- Holds a camera's carrier board upright at the front of a robot car whose deck is laser-cut from 3 mm acrylic.
- Datum: tops of the two posts that carry it, on the centreline, at the bracket's front plane. Sizes are x across and z up.
- Posts: M3, at x = ±12.5, 9 mm behind the front plane.
- Board: 41 × 36 mm, centred on x = 0.5, z = 24.7, its back 3 mm ahead of the plane. M2 studs at x = −17.5 (z = 11.1 and 38.3) and x = 17 (z = 13.3 and 36.1), with 5.5 mm flange nuts behind.
- Sockets reach 7 mm back from the board, over x = −13.7 to 7.2 and z = 17.3 to 23.1.
- Eight header pins at 2.54 mm, centred on x = −4.9, z = 40.6, reach 12 mm back.
- Load: 20 N rearward at x = −9.5, z = 24.7.
- Indoors; 5,000 a year.

Since the deck is already cut from 3 mm acrylic, this piece can come from the same sheet: cut flat by laser, then bent hot into an L. It needs no mould.

The upright is 47 mm wide and 44.5 mm high, so it backs the whole board. The foot is 17 mm deep and takes the two post screws. The bend has a 3 mm inside radius and ends 6 mm up, which leaves the lowest stud's nut on flat material.

A 20 N push gives 20 × 24.7 = 494 N mm at the foot's screw line. The net section there is 40.2 × 3 mm, so the stress is 8 MPa, or 16 if one post took it all. Acrylic stands about 65.

The sockets stand deeper than the 3 mm gap, so they pass through a window with 0.8 mm of play all round and rounded corners. A 2.2 mm slot lets the header's pins through. Stud holes are 2.4 mm.

CAD program (build123d, mm):

```python
"""Camera bracket. The foot lies on z = 0 and the front face on y = 0."""

from build123d import *

M3_CLEAR = 3.4
PITCH = 2.54  # pin headers
DECK_T = 3
DECK_TOP = 53.5
SHORT_POST_L = 12
SHORT_POST_TOP = DECK_TOP + SHORT_POST_L
STAND_W, STAND_FRONT, STAND_H, STAND_FOOT, STAND_CORNER = 47, -69, 44.5, 17, 2
STAND_R = 3  # least radius of a hot bend
STAND_POSTS = [(s * 12.5, -60) for s in (1, -1)]
CARRIER_X = 0.5
CARRIER_Z = 90.2
CARRIER_HOLES = [(x, s * y) for x, y in ((-18, 13.6), (16.5, 11.4)) for s in (1, -1)]
STUD_CLEAR = 2.4
ROW_X = -5.4
HEADER_Y = 15.9
SLOT_W = 2.2
XH_PITCH = 2.5
XH_END = 2.45
XH_DEPTH = 5.75
XH_FRONT = 2.35
SUPPLY_SOCKET, SIGNAL_SOCKET = (2, -10.5, -5), (4, 0.5, -5)  # ways, x, y; on the carrier's back
WINDOW_PLAY = 0.8  # round the sockets, in the bracket


def bent_angle(flange, leg, thickness, radius):
    """An L with its outer corner at the origin, the flange along +x and the leg along +y."""
    with BuildSketch() as section:
        Polygon((0, 0), (flange, 0), (flange, thickness), (thickness, thickness), (thickness, leg), (0, leg), align=None)
        fillet(section.vertices().sort_by_distance((thickness, thickness))[0], radius)
        fillet(section.vertices().sort_by_distance((0, 0))[0], radius + thickness)
    return section.sketch


def stand_openings():
    """What is cut in the camera bracket's upright, whose lower edge is y = 0: stud holes, the header's slot and the sockets' window."""
    (few, left, y), (many, right, _) = SUPPLY_SOCKET, SIGNAL_SOCKET
    left, right = left - xh_length(few) / 2, right + xh_length(many) / 2
    with BuildSketch() as openings:
        with Locations((CARRIER_X, CARRIER_Z - SHORT_POST_TOP)):
            with Locations(*CARRIER_HOLES):
                Circle(STUD_CLEAR / 2)
            with Locations((ROW_X, HEADER_Y)):
                SlotCenterToCenter(7 * PITCH, SLOT_W)
            with Locations(((left + right) / 2, y + XH_DEPTH / 2 - XH_FRONT)):
                RectangleRounded(right - left + 2 * WINDOW_PLAY, XH_DEPTH + 2 * WINDOW_PLAY, 2 * WINDOW_PLAY)
    return openings.sketch


def xh_length(count):
    return (count - 1) * XH_PITCH + 2 * XH_END


with BuildPart() as stand:
    extrude(Plane.YZ * bent_angle(STAND_FOOT, STAND_H, DECK_T, STAND_R), STAND_W / 2, both=True)
    fillet(stand.edges().filter_by(Axis.Y).group_by(Axis.Z)[-1] + stand.edges().filter_by(Axis.Z).group_by(Axis.Y)[-1], STAND_CORNER)
    with Locations(*[(x, y - STAND_FRONT, DECK_T) for x, y in STAND_POSTS]):
        Hole(M3_CLEAR / 2, DECK_T)
    extrude(Plane.XZ * stand_openings(), -DECK_T, mode=Mode.SUBTRACT)

result = stand.part
```
